Three gearboxes inside a robot's sealed hull need a side cover, 120 a year in all. Datum: the output shaft's axis on the housing's side face.

Apart from a tail on the two housings with a turning shaft, y -18 to 18 and out to x -49.2, which needs no cover, the housing's outline runs from x -37.5 to 38 and y -37.5 to 56, rising to y 63 between x 28 and 38. Its M3 threads are at (-27, -27), (27.5, -27), (31.5, 51) and (-30, 47), under a 0.5 mm gasket.

A bearing cap, 69 mm across, lies flush with the face. The cover has to keep it in against up to 600 N of thrust along the shaft. Within the cap sits an encoder, 44 mm across, whose plug stands 4 mm proud at (9, 13). Its leads run to a channel in the housing, x -14 to 24, up to y 50.

On two gearboxes a turning 17 mm shaft passes out through the cover. On the third, leads do, in a sleeve 19 mm outside.

One cover serves all three gearboxes if its centre hole is 19 mm: that clears the shaft by 1 mm all round and holds the sleeve.

I mill it from 6061 plate, 9.5 mm thick, to the housing's own outline without the tail. Inside it is hollowed 7.5 mm deep, which gives the encoder's plug and the leads over it room and leaves a 2 mm face. The hollow is 65 mm across over the bearing cap, so a rim 2 mm wide laps the cap's edge, except at the cable channel, and holds it. A straight-sided extension, x -15 to 24 and up to y 50, covers the cable channel.

The four countersunk M3 screws pass through the solid corners outside the hollow. At 600 N of thrust they carry 150 N each on average. Outer edges are rounded 3 mm, and the finish is anodising, since the cover lives inside the hull.

The model, in CadQuery:

```python
"""Open cover. z = 0 is its seat on the gasket, not the housing's face; it runs from there to z -9.5, away from the housing."""

import math
import cadquery as cq

CROSS_D = 17
MODULE, TEETH, WORM_D = 2, 30, 20
FACE = 38
CAP_R = 34.5
CORNER = 9
HALF_W = 23
BOX_WALL = 3
CROWN_DROP = 7
COVER_T = 9.5
CLEAR = {3: 3.4, 4: 4.5, 5: 5.5, 6: 6.6}
CENTRE = [(0, 0)]

pitch_r = MODULE * TEETH / 2
worm_y = pitch_r + WORM_D / 2
h = CAP_R + BOX_WALL
top = worm_y + HALF_W
channel_top = top - 6 - CROWN_DROP


def flipped(spots):
    return [(x, -y) for x, y in spots]


def rounded(depth, *corners):
    """A plate down from z = 0, from corners (x, y) or (x, y, radius), anticlockwise."""
    plate = cq.Workplane("XY").polyline([c[:2] for c in corners]).close().extrude(-depth)
    for x, y, radius in (c for c in corners if len(c) == 3):
        plate = plate.edges(cq.selectors.NearestToPointSelector((x, y, -depth / 2))).fillet(radius)
    return plate


def cover_screws():
    low, high = round((CAP_R + 3.5) * math.cos(math.radians(45))), worm_y + 11
    return [(-low, -low), (FACE - h + low, -low), (FACE - 6.5, high), (7.5 - h, channel_top - 3)]


def cover_room():
    """The hollow of a side cover: over the encoder and the cable channel."""
    end, depth = FACE - 14, COVER_T - 2
    channel = rounded(depth, (-15, 0), (end, 0), (end, channel_top, 5), (-15, channel_top, 5))
    return cq.Workplane("XY").circle(CAP_R - 2).extrude(-depth).union(channel)


def cover():
    outline = [
        (-h, -h, CORNER),
        (FACE, -h, CORNER),
        (FACE, top),
        (FACE - 10, top, 3),
        (FACE - 19, top - CROWN_DROP, 9),
        (-h, top - CROWN_DROP, 9),
    ]
    return rounded(COVER_T, *outline).faces("<Z").edges().fillet(3).cut(cover_room())


# Clearance holes for ISO 10642 heads, then the opening in the middle
result = (
    cover()
    .faces("<Z")
    .workplane(origin=(0, 0, 0))
    .pushPoints(flipped(cover_screws()))
    .cskHole(CLEAR[3], 2 * 1.12 * 3, 90)
    .pushPoints(CENTRE)
    .hole(CROSS_D + 2)
)
```
